Background: a robot's wrist turns its drive through a right angle with small mitre gears. This shaft carries one at its inner end and a spur gear at its outer end. All distances are from the point where the mitre gears' axes cross.

- Mitre gear: 20 mm bore, 20 to 47 mm, pushed outward by its tooth load
- Two ball bearings, 20 mm bore: 66 to 78 mm and 112 to 124 mm; the inner one takes the outward thrust
- Spacer ring: 124 to 130 mm
- Spur gear: 20 mm bore, 130 to 157 mm, then a standard 1.2 mm circlip
- Both gears have keyways for 6 mm keys
- A cover closes the room at 160.8 mm
- Peak torque 46 N m at up to 2,530 rpm, reversing
- Two in each wrist, 120 a year

Everything on this shaft has a 20 mm bore, so it can be one diameter with a single collar. I turn it from tempered 42CrMo4 bar, mill the keyways and grind the seats to 20.012 mm, a light press for bearings and gears.

The collar, 25 mm across, runs from 47 to 66 mm. The mitre gear pushes on one end of it, and the other end passes the thrust to the inner bearing. Gear and bearing so find their places without shims, one fitted from each end.

Each keyway is 25 mm long and 3.5 mm deep, just inside its 27 mm gear. At 46 N m the key carries 4.6 kN, about 80 MPa on the straight part of the flank. Both keyways face the same way, so they can be milled in one clamping.

The circlip's groove lies at 157 mm, beyond the driven length, where it weakens nothing. The shaft ends at 160 mm, 0.8 short of the cover.

The model, in build123d:

```python
"""Long cross shaft."""

import math
from types import SimpleNamespace as Sizes
from typing import NamedTuple
from build123d import *

WRIST = Sizes(gap=100, seat=120, floor=123, rim=160, front=(134, 118), rear=(82, 66), neck=72, room=56, cover=12, boss=(226, 4), gasket=1)
WRIST_GEARS = Sizes(module=2.5, wheel=44, idler=64, face=15, x=142, hub=(34, 27))
BIG_MITRE = Sizes(module=3, teeth=30, face=14, hub=52, toe=37, back=64, bore=20)
SMALL_MITRE = Sizes(module=2.5, teeth=20, face=10, hub=36, toe=20, back=47, bore=20)
SPLINE = Sizes(module=1, length=20, relief=12, nose=3, backlash=0.02, tip=0.1)  # 20 degree flanks, for the shop has no 30 degree hob
CARTRIDGE = Sizes(start=66, far=112, end=132, d=100, flange=124, circle=112)
RING_FIT = 0.012  # of the one ring of a small ball bearing that is pressed; it takes 0.010 of a C3 clearance of 0.013 to 0.028
SEAT = 20 + RING_FIT  # m5, of gears and bearings on the wrist's shafts
KEY = Sizes(w=6, length=25, short=16, sunk=3.5, hub=(6, 2.8))
SHAFT_CLIP = Sizes(d=19, w=1.3, t=1.2, b=2.6, hole=2, gap=3.6)  # DIN 471 20 x 1.2 and its groove


def polar(radius, angle, centre=(0, 0)):
    return (centre[0] + radius * math.cos(math.radians(angle)), centre[1] + radius * math.sin(math.radians(angle)))


def level(z, facing=1):
    """A face square to z. Facing down, its x runs the other way and its y stays."""
    return Plane((0, 0, z), x_dir=(facing, 0, 0), z_dir=(0, 0, facing))


def flank(x, y=0.0, z=0.0, facing=None):
    """A face square to x that looks away from the middle, its y along the piece's z."""
    facing = facing or math.copysign(1, x)
    return Plane((x, y, z), x_dir=(0, facing, 0), z_dir=(facing, 0, 0))


def revolved(points, radius=0.0, rounded=()):
    """A solid about z through (r, z) points, of which some are rounded."""
    with BuildPart() as solid:
        with BuildSketch(Plane.XZ) as half:
            Polygon(*points, align=None)
            if rounded:
                fillet([v for v in half.vertices() if any(math.dist((v.X, v.Y), p) < 0.01 for p in rounded)], radius)
        revolve(axis=Axis.Z)
    return solid.part


def drill(*patterns):
    """Cuts hole patterns into the piece being built."""
    for pattern in patterns:
        points, top = [(0, 0)], 0
        for d, depth, lead in pattern.steps:
            points += [(d / 2 + lead, -top)] * bool(lead) + [(d / 2, -top - lead * pattern.cone), (d / 2, -depth)]
            top = depth
        tool = revolved(list(dict.fromkeys((round(r, 6), z) for r, z in [*points, (0, -top)])))
        with Locations(*pattern.seats()):
            add(tool, mode=Mode.SUBTRACT)


def profile(start, *steps, edge=0.5, hollow=False):
    """(r, z) points from z = start through (diameter, end) or (diameter, end, end diameter) steps, corners chamfered."""
    sense, points, z = -1 if hollow else 1, [], start
    radii = [(step[0] / 2, step[-1 if len(step) > 2 else 0] / 2) for step in steps]
    for k, ((r0, r1), step) in enumerate(zip(radii, steps)):
        first = r0 == r1 and (k == 0 or sense * (r0 - radii[k - 1][1]) > edge)
        last = r0 == r1 and (k == len(steps) - 1 or sense * (r1 - radii[k + 1][0]) > edge)
        points += [(r0 - sense * edge, z), (r0, z + edge)] if first else [(r0, z)]
        z = step[1]
        points += [(r1, z - edge), (r1 - sense * edge, z)] if last else [(r1, z)]
    return list(dict.fromkeys(points))


class Round(NamedTuple):
    """A turned shape: its outer profile, its bore's, and (diameter, start, width) grooves in the outside."""

    outside: list
    inside: list = ()
    grooves: list = ()


def turned(shape, *patterns):
    inside = shape.inside or [(0, shape.outside[0][1]), (0, shape.outside[-1][1])]
    with BuildPart() as piece:
        add(revolved([*shape.outside, *reversed(inside)]))
        for d, z, width in shape.grooves:
            add(turned(ring(d + 6, d, z, z + width, 0)), mode=Mode.SUBTRACT)
        drill(*patterns)
    return piece.part


def ring(outer, inner, start, end, edge=0.5):
    return Round(profile(start, (outer, end), edge=edge), profile(start, (inner, end), edge=edge, hollow=True))


def key_length(d):
    return KEY.length if d < 30 else KEY.short


def tooth_flank(module, teeth, backlash, helix=0.0):
    """Radius and half tooth angle along an involute flank, root to tip; 20 degree pressure angle."""
    lean = math.cos(math.radians(helix))
    r, angle = module * teeth / 2 / lean, math.atan(math.tan(math.radians(20)) / lean)
    base, root, tip = r * math.cos(angle), r - 1.25 * module, r + module
    half = math.pi / 2 / teeth - backlash / 2 / r + math.tan(angle) - angle
    corner = math.pi * r / 2 / teeth + backlash / 2 - (r - root) * math.tan(angle)  # of the hob; rounded, it sweeps the root's fillet
    sweep = (r - root) / math.tan(angle)
    side = [(math.hypot(root, x), math.pi / teeth - math.atan(x / root) + (x - corner * (1 - 0.35 * (1 - x / sweep) ** 2)) / r) for x in (0, 0.4 * sweep, 0.7 * sweep)]
    start = math.hypot(root, sweep)
    rolls = [math.acos(min(base / (start + (tip - start) * k / 4), 1)) for k in range(5)]
    side += [(base / math.cos(roll), half - math.tan(roll) + roll) for roll in rolls]
    return [(radius, math.degrees(turn)) for radius, turn in side]


def toothed(module, teeth, backlash, helix=0.0):
    """A gear's section, with a tooth on +x."""
    side, step = tooth_flank(module, teeth, backlash, helix), 360 / teeth
    edges = []
    for k in range(teeth):
        up = [Vector(polar(r, k * step - a)) for r, a in side]
        down = [Vector(polar(r, k * step + a)) for r, a in reversed(side)]
        after = polar(side[0][0], (k + 1) * step - side[0][1])
        edges += [Edge.make_spline(up), Edge.make_line(up[-1], down[0]), Edge.make_spline(down), Edge.make_line(down[-1], after)]
    return Face(Wire(edges))


def mitre_key(mitre):
    return [(mitre.bore, (mitre.toe + mitre.back) / 2)]


GEAR_END = WRIST_GEARS.x + WRIST_GEARS.face
GEAR_GROOVE = (SHAFT_CLIP.d, GEAR_END, SHAFT_CLIP.w)
HUB_START = GEAR_END - WRIST_GEARS.hub[1]
SHORT_CROSS, LONG_CROSS = (Round(profile(mitre.toe, (SEAT, mitre.back), (25, CARTRIDGE.start), (SEAT, WRIST.rim)), grooves=[GEAR_GROOVE]) for mitre in (BIG_MITRE, SMALL_MITRE))
SHORT_KEYS, LONG_KEYS = ([*mitre_key(mitre), (20, (HUB_START + GEAR_END) / 2)] for mitre in (BIG_MITRE, SMALL_MITRE))
shape = LONG_CROSS
keys = LONG_KEYS
spline = None

with BuildPart() as shaft:
    add(turned(shape))
    for d, z in keys:
        with BuildSketch(flank(d / 2 - KEY.sunk, 0, z)):
            SlotOverall(key_length(d), KEY.w, rotation=90)
        extrude(amount=KEY.w, mode=Mode.SUBTRACT)
    if spline:
        with BuildSketch(level(spline[1])):
            Circle(SPLINE.module * spline[0])
            add(toothed(SPLINE.module, spline[0], SPLINE.backlash), mode=Mode.SUBTRACT)
        extrude(amount=SPLINE.length, mode=Mode.SUBTRACT)

result = shaft.part
```
